This is the rear trunk shell of a walking toy robot, 100,000 a year. x runs from the middle, z from the floor, depth backward from the seam with the front shell.
- Front shell: 2.3 × 8 screws from behind at (±33, 157.2) and (±33, 179.8), its bosses seating at the seam, with 1 mm spigots past it; also at (±18.5, 116), seating 12 mm in front of it.
- Arm journals, 10 mm, turn on the seam at z 168.5. Their 14 mm collars lie at |x| 34.1 to 35.7; the arms start at |x| 38.2.
- Gearbox: 18.2 mm wide round its motor, back face 6.0 deep there. Its foot reaches down to z 93.5 and is 8.5 deep. Wires pass behind it.
- Leg levers: their hubs pass through the groin's sides and sweep z 88.4 to 101.7, up to 8.9 deep.
- Slide switch: body 8.6 mm wide, 3.7 mm high and 3.7 mm deep, midway on the seam from z 83.1 up. Its knob points down and travels 2 mm.
- Three AA cells, 14.5 × 50.5 mm, with stock plate contacts, loaded from behind.
- Cell door: 1.5 mm plate, two top hooks at x ±15, one screw at (0, 130.4), in a 7.2 mm cup that stands 3.1 mm in front of the plate.
- Head: its neck is 18 mm wide and reaches 3.5 deep. A 22 mm wide flange on it lies under the shell's top, at z 176.8 to 178.4.
- 110 N may press on the head above.

The shell has to be trunk, cell box and half of four bearings at once, so one ABS moulding does it all, with walls of 1.5 mm for the most part. A solid bar over the cell bay, up to z 181.5, would be up to 3.7 mm thick, a collar with a plainer hollow 2 to 3.5 mm, and the two corners below the bay, beside a straight hollow for the wires, about 5 mm; all would sink and cool slowly. So the collar's inside follows its outside at 1.5 mm, and keeps 1.5 mm from the hollows of the shoulder sockets. Its core leaves toward the seam past those, so the foot of the collar's two ends stays about 3 mm thick, for a height of 1.5 mm. The hollow for the wires widens into both corners and leaves 1.5 mm there. The top of the bar lies at z 180.4, which leaves about 1.5 mm over the hook slots, and the bar is cored as high as they are between and beside them. Only where the two hooks catch does it stay about 2.6 mm thick, for 10 mm each, and may sink a little. Five ribs of 1.2 mm stay between the cores, to tie the shell's top to the bay's floor, which is 1.5 mm thick. If they alone bore the 110 N on the head, they would be pressed with 110 ÷ (5 × 1.2 × 1.5) = 12 MPa; ABS yields at about 40. The cells lie crosswise in a bay 56 mm wide and 44.4 mm high, at a pitch of 14.8 mm. Its floor is 12 mm deep. With the wall under it, that leaves 10.5 − 6.0 = 4.5 mm behind the motor. The wires cross in a hollow below the bay. Ribs stand 1 mm off the bay's end walls and hold the contact plates, so those need no fastener.

Ribs inside and the shoulder sockets' end walls are bored 10.2 mm. Each carries half a journal, and the front shell closes the other half. Screws sit in deep wells and pull beside these bearings. The two belt wells reach 12 mm past the seam to meet their bosses. The door lies in a recess, with slots in the bay's top wall for its hooks and a pilot for its screw, which is open at its inner end to the hollow for the wires.

CAD program (CadQuery, mm):

```python
"""Torso back. Drawn lying on the seam: Y is the height from the floor (the brief's z), Z the depth backward from the seam, and X runs to the robot's right."""

import math
import cadquery as cq


def tan(degrees):
    return math.tan(math.radians(degrees))


def polar(centre, radius, degrees):
    return centre[0] + radius * math.cos(math.radians(degrees)), centre[1] + radius * math.sin(math.radians(degrees))


def bearing(a, b):
    return math.degrees(math.atan2(b[1] - a[1], b[0] - a[0]))


WALL = 1.5
RIB = 1.2
SKIN_DRAFT, END_DRAFT, DRAFT, PIN_DRAFT = 2, 1.2, 1, 0.6
PLAY = 0.1
TALL = 42  # higher than any shell
SCREW_HEAD = (4.4, 1.9)
SCREW_LENGTH = 8
PILOT, CLEAR, NUT_BOSS = 1.8, 2.6, 4.6
WELL, WELL_BOSS, SPIGOT, SEAT = 4.8, 7.2, 1, 2.6
HIP = (4, 98)
SHOULDER = (0, 168.5)
UPPER_TILT = 14
HEAD_Y = -4
FORK = 23.5  # from the shoulder to the leg lever's pin
LEVER_PIN = polar(SHOULDER, FORK, -90 - UPPER_TILT)
LEVER_WAY = bearing(HIP, LEVER_PIN)
CRANK_ABOVE = 20
CRANK = polar(HIP, CRANK_ABOVE, LEVER_WAY)
HUB_SCREW = 7
HUB_R = 3.6
HUB_SMALL_R = 2.6
HUB_LOW = polar(HIP, -HUB_SCREW, LEVER_WAY)
# place along Y, from, to, depth of the front, depth of the back, fullness
TRUNK = ((117, -22.5, 22.5, 27.5, 18.5, 2.5), (123, -23.5, 23.5, 28.5, 19, 2.4), (128, -26.5, 26.5, 30, 20, 2.5), (135, -31, 31, 31.5, 21, 2.75), (144, -33.8, 33.8, 32.5, 22, 2.8),
         (154, -34.5, 34.5, 32, 22, 2.8), (164, -34.5, 34.5, 30, 22, 2.8), (170, -33, 33, 26.5, 22, 2.8), (175, -32, 32, 20.5, 21, 2.7), (179, -30.5, 30.5, 12, 19, 2.6),
         (180.3, -29, 29, 7, 17, 2.6))
SOCKET = ((13.5, 27), (16.4, 29.5), (17.6, 32.5), (18, 36.3), (17.4, 37), (4, 37.8))
SOCKET_ROOM = ((12.3, 28), (15.2, 30.5), (16.2, 33), (16.4, 35.3), (4, 36.1))
BELT = ((110, -27.5, 27.5, 30, 22, 2.6), (115.5, -27, 27, 29.8, 22, 2.6), (121.8, -25, 25, 29.5, 20.5, 2.5))
BELT_BAND, BELT_PROUD = (109, 115.5), 0.8
GROIN = ((81.5, ((11, 0), (10.7, 8), (6, 11.5), (0, 12.5))), (86.5, ((14, 0), (13.7, 15.5), (7.5, 20), (0, 22.5))), (92, ((14, 0), (13.6, 19), (8.5, 24), (0, 29.5))),
         (101, ((14, 0), (13.6, 21), (12.3, 28.6), (0, 30))), (110.6, ((14, 0), (13.6, 21), (12.3, 29.1), (0, 30.5))), (116, ((14, 0), (13.6, 21), (12.3, 27.6), (0, 28.7))))
SEAT_SHARE = 0.65  # the back of the groin is that much as deep as its front
COLLAR = ((176, -30.5, 30.5, 0, 24, 3), (183, -29, 29, 0, 22.5, 3), (188, -26.5, 26.5, 0, 20, 3))
COLLAR_ROOM = ((0, 180), (26.5, 180), (26.5, 181.4), (30, 185.5), (30, 192), (0, 192))  # bounds the collar's inside, a wall's thickness from the hollows of the shoulder sockets
PACK, PACK_BACK = ((0, 126), (24.5, 126, 2), (30.3, 131.5, 2), (30.3, 180.4, 3), (0, 180.4)), 28.4
SHOULDER_SCREWS = tuple((s * 33, SHOULDER[1] + up) for s in (-1, 1) for up in (-11.3, 11.3))  # one under and one over each shoulder bearing
BELT_SCREWS, BELT_SCREW_LEVEL = ((-18.5, 116), (18.5, 116)), 12  # their bosses meet so far in front of the seam
NECK_HALF, NECK_DEPTH = 9, 7.5
CELL_D = 14.3
CELL_PITCH = 14.8
BAY_HALF, BAY_LOW, BAY_FLOOR = 28, 133, 12
WIRE_ROOM = ((0, 127.6), (24, 127.6), (BAY_HALF, 131.5), (BAY_HALF, BAY_LOW), (0, BAY_LOW))  # the hollow below the bay, a wall's thickness inside the pack's corners
CELLS = tuple(BAY_LOW + (k + 0.5) * CELL_PITCH for k in range(3))
BAY_TOP, CELL_Y = BAY_LOW + 3 * CELL_PITCH, BAY_FLOOR + CELL_D / 2
CONTACT_SLOT = 1
DOOR_SEAT, DOOR_SCREW, DOOR_HOOKS = PACK_BACK - WALL, (0, 130.4), (-15, 15)
HOOK_REACH = 1.1
HOOK_HALF = 5
BAR_CORES = ((0.5, 8.7), (21.3, 27.4))  # from, to on each side, between and beside the hook slots; with the draft, ribs of 1.2 stay between at the bay's floor
KEEPER, KEEPER_TRAVEL = (4.6, 0.5), 1  # the retaining washer of the door's screw, and how far it rises before it lifts the door
DOOR_CUP = SCREW_HEAD[1] + RIB + KEEPER[1] + KEEPER_TRAVEL - WALL  # how far the cup of that screw stands out in front of the door, into this shell
SWITCH_Z, SWITCH_BODY, SWITCH_TRAVEL = GROIN[0][0] + WALL + 0.1, (8.6, 3.7, 3.7), 2  # SS-12D00, inside the groin, on its floor
JOURNAL_D = 10
MODULE = 0.5
PINION_TEETH = 10
WHEEL_TEETH = 32
GEAR_CENTRES = MODULE * (PINION_TEETH + WHEEL_TEETH) / 2
THIRD = polar(CRANK, GEAR_CENTRES, 205)
SECOND = polar(THIRD, GEAR_CENTRES, 112)
CROWN = polar(SECOND, GEAR_CENTRES, 42)
MOTOR_D = 20
CASE_HALF = 9.1
CASE_FOOT = 4.5
FORK_X = (12.4, 14.9)


def flowing(rows, count):
    """Rows at even steps, on curves that pass through the given ones and never overshoot them."""
    steps = [math.hypot(b[0] - a[0], max(abs(q - p) for p, q in zip(a[1:4], b[1:4]))) for a, b in zip(rows, rows[1:])]
    rates = [[(q - p) / h for p, q in zip(a, b)] for a, b, h in zip(rows, rows[1:], steps)]
    slopes = [rates[0], *([2 * p * q / (p + q) if p * q > 0 else 0 for p, q in zip(a, b)] for a, b in zip(rates, rates[1:])), rates[-1]]
    out = []
    for i in range(count):
        s, k = i * sum(steps) / (count - 1), 0
        while k < len(steps) - 1 and s > steps[k]:
            s, k = s - steps[k], k + 1
        t, h = s / steps[k], steps[k]
        out.append([(1 + 2 * t) * (1 - t) ** 2 * a + t * (1 - t) ** 2 * h * p + t * t * (3 - 2 * t) * b + t * t * (t - 1) * h * q
                    for a, b, p, q in zip(rows[k], rows[k + 1], slopes[k], slopes[k + 1])])
    return out


def inset(rows, wall, open_ends):
    """The rows of a surface that lies a wall's thickness further in (further out, if negative)."""
    first = rows[0][0] + (-1 if open_ends[0] else wall)
    last = rows[-1][0] - (-1 if open_ends[1] else wall)
    out = []
    for row in rows[::4]:
        at = first + (row[0] - rows[0][0]) * (last - first) / (rows[-1][0] - rows[0][0])
        seen = min(max(at, rows[0][0] - abs(wall) * 0.999), rows[-1][0] + abs(wall) * 0.999)
        near = [(r, math.copysign(math.sqrt(wall**2 - (r[0] - seen) ** 2), wall)) for r in rows if abs(r[0] - seen) < abs(wall)]
        inner, outer = (min, max) if wall > 0 else (max, min)
        low, high, deep = outer(r[1] + d for r, d in near), inner(r[2] - d for r, d in near), inner(r[3] - d for r, d in near)
        if high - low > 2 and deep > 1:
            out.append([at, low, high, deep, *min(near, key=lambda n: abs(n[0][0] - seen))[0][4:]])
    return out


def body(rows, wall=0, open_ends=(False, False), room=False, sections=20):
    """The back half of a smooth solid on the parting plane; fullness 2 is an ellipse and 5 nearly square.
    With wall, the surface that much further in; a room reaches past the parting and past open ends."""
    rows = [(*r[:3], *r[4:]) for r in rows]
    if wall:
        rows = inset(flowing(rows, 801), wall, open_ends)
    wires, base = [], -1 if room else 0
    for i, (at, low, high, deep, fullness) in enumerate(flowing(rows, sections)):
        crest = (low + high) / 2
        k = (2 ** (-1 / fullness) - 0.5) / 0.375
        d = min(tan(SKIN_DRAFT) * k * deep, 0.2 * (crest - low))
        tilt = tan(END_DRAFT) * (1 - 2 * i / (sections - 1))
        start, top, end = (cq.Vector(x, at + tilt * z, z) for x, z in ((low, base), (crest, deep), (high, base)))
        rise = k * deep - base
        tangents = [cq.Vector(3 * d, 3 * tilt * rise, 3 * rise), cq.Vector(3 * k * (crest - low - d), 0, 0), cq.Vector(3 * d, -3 * tilt * rise, -3 * rise)]
        curve = cq.Edge.makeSpline([start, top, end], tangents=tangents, parameters=[0, 1, 2], scale=False)
        wires.append(cq.Wire.assembleEdges([curve, cq.Edge.makeLine(end, start)]))
    return cq.Solid.makeLoft(wires)


def hollow(rows, **more):
    return body(rows, WALL, room=True, **more)


def outline(corners, z=0, shrink=0):
    """A polygon at height z, its sides moved in by shrink; a convex corner (x, y, r) is rounded."""
    points = [cq.Vector(c[0], c[1], z) for c in corners]
    turn = math.copysign(1, sum(a.cross(b).z for a, b in zip(points, points[1:] + points[:1])))
    runs = []
    for i, corner in enumerate(corners):
        a, b = (points[i] - points[i - 1]).normalized(), (points[(i + 1) % len(points)] - points[i]).normalized()
        inward = cq.Vector(0, 0, turn).cross(a + b) * (1 / (1 + a.dot(b)))
        tip = points[i] + inward * shrink
        if len(corner) == 2:
            runs.append([tip])
            continue
        radius = max(corner[2] - shrink, 0.2)
        reach, centre = radius * math.tan(a.getAngle(b) / 2), tip + inward * radius
        runs.append([tip - a * reach, centre + (tip - centre).normalized() * radius, tip + b * reach])
    edges = []
    for run, following in zip(runs, runs[1:] + runs[:1]):
        if len(run) == 3:
            edges.append(cq.Edge.makeThreePointArc(*run))
        edges.append(cq.Edge.makeLine(run[-1], following[0]))
    return cq.Wire.assembleEdges(edges)


def prism(corners, z0, z1, draft=DRAFT, grow=0):
    """The polygon, grown by grow, at z0, and drawn to z1; it narrows on its way by the draft."""
    if not draft:
        return cq.Solid.extrudeLinear(outline(corners, z0, -grow), [], cq.Vector(0, 0, z1 - z0))
    return cq.Solid.makeLoft([outline(corners, z0, -grow), outline(corners, z1, abs(z1 - z0) * tan(draft) - grow)], True)


def rib(corners, tip):
    """A rib that hangs from a shell's wall down to tip."""
    return prism(corners, tip, TALL, -PIN_DRAFT)


def plate(rows, proud, corners):
    """An armour plate: the surface raised by proud, within the polygon."""
    return body(rows, -proud).intersect(prism(corners, -1, TALL))


def oblong(x0, x1, y0, y1):
    return [(x0, y0), (x1, y0), (x1, y1), (x0, y1)]


def both_sides(corners):
    """A polygon from its right half."""
    return [*corners, *((-c[0], *c[1:]) for c in corners[::-1] if c[0])]


def closed(profile):
    """The corners of a (radius, place along the axis) profile, closed along the axis."""
    return list(dict.fromkeys([(0, profile[0][1]), *profile, (0, profile[-1][1])]))


def turned(profile, at=(0, 0), axis="Z"):
    """A round solid from (radius, place along its axis) pairs. The axis is Z through the point at, or X on the parting."""
    solid = cq.Workplane("XZ").polyline(closed(profile)).close().revolve(360, (0, 0), (0, 1))
    direction, angle = {"Z": ((0, 0, 1), 37), "X": ((0, 1, 0), 90)}[axis]
    return solid.rotate((0, 0, 0), direction, angle).translate((*at, 0)).val()


def post(at, diameter, z0, z1, draft=PIN_DRAFT):
    """A round post of that diameter at z0, which widens toward z1 by the draft."""
    return turned([(diameter / 2, z0), (diameter / 2 + abs(z1 - z0) * tan(draft), z1)], at)


def well_boss(at, level=0, root=TALL):
    outer = WELL_BOSS / 2
    return turned([(0, level + SPIGOT), (WELL / 2, level + SPIGOT), (WELL / 2, level), (outer, level), (outer + (root - level) * tan(PIN_DRAFT), root)], at)


def well(at, level=0):
    return turned([(CLEAR / 2, level + SPIGOT / 2), (CLEAR / 2, level + SEAT), (WELL / 2, level + SEAT), (WELL / 2 + (TALL - level - SEAT) * tan(PIN_DRAFT), TALL)], at)


def half_turned(profile, at):
    """The half of such a solid about X that lies on the parting."""
    points = [(s, r) for r, s in closed(profile)]
    return cq.Workplane("XY", origin=(*at, 0)).polyline(points).close().revolve(180, (0, 0), (1, 0)).val()


def flipped(profile):
    return [(r, -s) for r, s in profile]


def facets(rings, wall=0, share=1):
    """Half a solid of flat facets through rings of (place along Y, corners of its right half). With wall, the room inside it."""
    wires = []
    for k, (y, corners) in enumerate(rings):
        end = (k == 0) - (k == len(rings) - 1)
        half = [(max(x - wall, 0.4) if x else 0, z * share - wall * (1.2 if z else 0.7)) for x, z in corners]
        wires.append(cq.Wire.makePolygon([cq.Vector(x, y + end * (wall + z * tan(END_DRAFT)), z) for x, z in both_sides(half)], close=True))
    return cq.Solid.makeLoft(wires, True)


def together(*shapes):
    """Several solids on one workplane."""
    return cq.Workplane("XY").newObject(shapes)


def shoulder_bearings(under):
    """The ribs that bear the journals' inner ends, reaching that far under their axis, and the bores."""
    inner = FORK_X[1] + 0.4
    ribs = [rib(oblong(s * inner, s * (inner + RIB), SHOULDER[1] - under, 182), -2) for s in (1, -1)]
    bores = [turned([(JOURNAL_D / 2 + PLAY, s * 14), (JOURNAL_D / 2 + PLAY, s * 40)], SHOULDER, "X") for s in (1, -1)]
    return ribs, bores


def cradle(depth, tip):
    """A rib that holds the gearbox round its motor."""
    return rib(oblong(-11.6, 11.6, 164, 164 + RIB), tip).cut(prism(oblong(-CASE_HALF - PLAY, CASE_HALF + PLAY, 160, 170), tip - 1, depth, 0))


def neck_opening(depth):
    return prism(oblong(-NECK_HALF - PLAY, NECK_HALF + PLAY, 175, 184), -1, depth + PLAY, PIN_DRAFT, 0.1)


def gearbox_step(depth):
    """A shelf under the gearbox's foot, and a stop that reaches it from the wall."""
    foot = HIP[1] - CASE_FOOT - PLAY
    return [rib(oblong(-4.5, 4.5, foot - RIB - 0.2, foot - 0.1), -2), rib(oblong(-RIB / 2, RIB / 2, foot - 0.6, HIP[1] - 0.8), depth + PLAY)]


def switch_seat():
    """Two ribs that hold the switch by its corners, then its pocket and the slot for its knob."""
    length, width, high = SWITCH_BODY
    ribs = [rib(oblong(s * 3.5, s * 5.3, SWITCH_Z - 2, SWITCH_Z + high + RIB), -2) for s in (1, -1)]
    pocket = prism(oblong(-length / 2, length / 2, SWITCH_Z, SWITCH_Z + high), -1, width / 2 + 0.05, 0, 0.05)
    return ribs, [pocket, prism(oblong(-1.4 - SWITCH_TRAVEL / 2, 1.4 + SWITCH_TRAVEL / 2, SWITCH_Z - 3, SWITCH_Z + 1), -1, 1.3, 0)]


def cell_bay():
    """The bay for three cells: troughs, ribs that hold the contacts, and the seat of the door."""
    bay = cq.Workplane(obj=prism(oblong(-BAY_HALF, BAY_HALF, BAY_LOW, BAY_TOP), BAY_FLOOR, TALL, -PIN_DRAFT))
    for k in range(4):
        z = BAY_LOW + k * CELL_PITCH
        bay = bay.cut(together(*(prism(oblong(s * (BAY_HALF - CONTACT_SLOT - 1.3), s * (BAY_HALF - CONTACT_SLOT), z - 3.2, z + 3.2), BAY_FLOOR - 1, CELL_Y + 3, 0.5) for s in (1, -1))))
        if 0 < k < 3:
            bay = bay.cut(together(prism(oblong(-17, 17, z - 0.65, z + 0.65), BAY_FLOOR - 1, BAY_FLOOR + 3.5)))
    bay = bay.union(prism(oblong(-BAY_HALF - 1, BAY_HALF + 1, 120, BAY_TOP + 0.1), DOOR_SEAT, TALL, 0))
    for x, z in ((BAY_HALF - 0.9, CELLS[0]), (0.9 - BAY_HALF, CELLS[2])):
        bay = bay.union(prism(oblong(x - 0.9, x + 0.9, z - 1.6, z + 1.6), BAY_FLOOR - WALL - 0.5, BAY_FLOOR + 0.5, 0))
    return (
        bay.union(prism(oblong(-WELL_BOSS / 2 - 0.3, WELL_BOSS / 2 + 0.3, 120, BAY_LOW + 1), DOOR_SEAT - DOOR_CUP, TALL, 0))
        .union(together(post(DOOR_SCREW, PILOT - 0.1, DOOR_SEAT - SCREW_LENGTH - 1.2, DOOR_SEAT, PIN_DRAFT)))
    )


(ribs, bores), (switch_ribs, switch_room) = shoulder_bearings(11), switch_seat()
under_bay = BAY_FLOOR - WALL

skin = (
    cq.Workplane(obj=body(TRUNK))
    .union(body(BELT))
    .union(plate(BELT, BELT_PROUD, oblong(-40, 40, *BELT_BAND)))
    .union(facets(GROIN, share=SEAT_SHARE))
    .union(together(*(half_turned(profile, SHOULDER) for profile in (SOCKET, flipped(SOCKET)))))
    .union(prism(both_sides(PACK), 0, PACK_BACK, PIN_DRAFT))
    .union(body(COLLAR))
)

wire_room = (
    cq.Workplane(obj=prism(both_sides(WIRE_ROOM), -1, DOOR_SEAT - WALL))
    .cut(together(post(DOOR_SCREW, NUT_BOSS + 0.4, DOOR_SEAT - SCREW_LENGTH - 2.2, TALL)))
    .cut(together(prism(oblong(-5.3, 5.3, 120, 140), DOOR_SEAT - DOOR_CUP - WALL, TALL, 0)))
)

room = (
    cq.Workplane(obj=hollow(TRUNK, open_ends=(True, False)))
    .union(hollow(BELT))
    .union(facets(GROIN, WALL, SEAT_SHARE))
    .union(together(*(turned(profile, SHOULDER, "X") for profile in (SOCKET_ROOM, flipped(SOCKET_ROOM)))))
    .union(wire_room)
    .cut(together(prism(oblong(-BAY_HALF - WALL, BAY_HALF + WALL, BAY_LOW - WALL, 183), under_bay, TALL, -PIN_DRAFT)))
    .cut(together(*ribs, *switch_ribs, cradle(MOTOR_D / 2 + WALL + 2 * PLAY + CROWN[0], 2), *gearbox_step(HIP[0] + CASE_FOOT)))
    .cut(together(*(well_boss(at, -BELT_SCREW_LEVEL) for at in BELT_SCREWS), *map(well_boss, SHOULDER_SCREWS)))
    .cut(together(*(rib(oblong(x - 2.2, x + 2.2, z + s * 2.7, z + s * 5.8), -2) for x, z in BELT_SCREWS for s in (1, -1))))
    .union(prism(oblong(25, BAY_HALF + 0.5, CELLS[0] - 2.8, CELLS[0] + 2.8), -1, under_bay - 0.01))
    .union(together(*(prism(oblong(x - HOOK_HALF - 0.3, x + HOOK_HALF + 0.3, BAY_TOP - 0.8, BAY_TOP + HOOK_REACH + 0.35), -1, DOOR_SEAT - 1.2, PIN_DRAFT) for x in DOOR_HOOKS)))
    .union(together(*(prism(oblong(s * a, s * b, BAY_TOP - 0.2, BAY_TOP + HOOK_REACH + 0.35), -1, DOOR_SEAT - 0.1, PIN_DRAFT) for a, b in BAR_CORES for s in (1, -1))))
    .union(together(*bores, *switch_room, neck_opening(NECK_DEPTH + HEAD_Y)))
    .union(hollow(COLLAR, open_ends=(True, True)).intersect(prism(both_sides(COLLAR_ROOM), -2, TALL, PIN_DRAFT)))
    .union(prism(oblong(-16, 16, HUB_LOW[1] - HUB_SMALL_R - 0.6, HIP[1] + HUB_R + 0.4), -1, HUB_LOW[0] + HUB_SMALL_R + 1.3, PIN_DRAFT))
)

wells = together(*(well(at, -BELT_SCREW_LEVEL) for at in BELT_SCREWS), *map(well, SHOULDER_SCREWS))
pegs = together(*(well_boss(at, -BELT_SCREW_LEVEL, 0).cut(well(at, -BELT_SCREW_LEVEL)) for at in BELT_SCREWS))

result = skin.cut(together(*room.vals(), *cell_bay().vals(), *wells.vals())).union(pegs)
```
